A gym's guided bar is parked by a flat steel hook at each side. This part fixes one hook to the bar.

Datum: the hook's mid-plane, positive toward the bar's end.
- Bar: 28 mm, hard chromed.
- Hook: 10 mm plate, square to the bar, standing up from your part and welded to it. Its foot will be notched to suit.
- The bar has a hole 5.6 mm wide and 3 mm deep in its top, at -17 mm. An M8 x 12 set screw with a 5.5 x 4 mm dog point sits in it. The hole sets the hook's angle, so both hooks agree.
- A bearing flange starts at +23 mm. Inward you have 40 mm.
- A guide tube passes 38 mm from the bar's axis.

The parked bar puts 750 N down and 305 N sideways on each hook, in a line through the bar's axis. Users roll the bar by hand, about 10 Nm per hook. Make 3,000 yearly.

The load passes through the bar's axis, so the hub carries it by bearing on the bar. The set screw only turns the hook and keeps its place: 10 Nm at 14 mm radius is about 710 N on the dog point, or 30 MPa.

I bore the hub from heavy S355 tube, 45 mm outside and 28.2 mm inside. That slides over the chromed bar with little rock. The 8.4 mm wall gives the M8 screw about 7.5 mm of working thread and the hook a broad foot to weld to. It stays well clear of the guide tube.

The hub runs from -28 to +22 mm. The outer end leaves 1 mm to the bearing flange. The inner end leaves 7 mm of metal beyond the thread. At -17 mm the screw stands beside the hook, where a key can reach it.

It is turned, drilled and tapped, then welded to the hook and zinc plated.

The part in FreeCAD (millimetres):

```python
"""Catch hub. Z runs along the bar, from the hook's mid-plane toward the bar's end; +X points up."""

import FreeCAD as App
import Part
from FreeCAD import Vector

M8 = 8
HUB_D = 45
HUB_BORE = 28.2
HUB_IN = 28
HUB_OUT = 22
DOG_X = 17

base = Vector(0, 0, -HUB_IN)
hub = Part.makeCylinder(HUB_D / 2, HUB_IN + HUB_OUT, base)
bore = Part.makeCylinder(HUB_BORE / 2, HUB_IN + HUB_OUT, base)
hub = hub.cut(bore)

dog_hole = Part.makeCylinder(M8 / 2, HUB_D, Vector(0, 0, -DOG_X), Vector(1, 0, 0))

result = hub.cut(dog_hole)
Part.show(result)
```
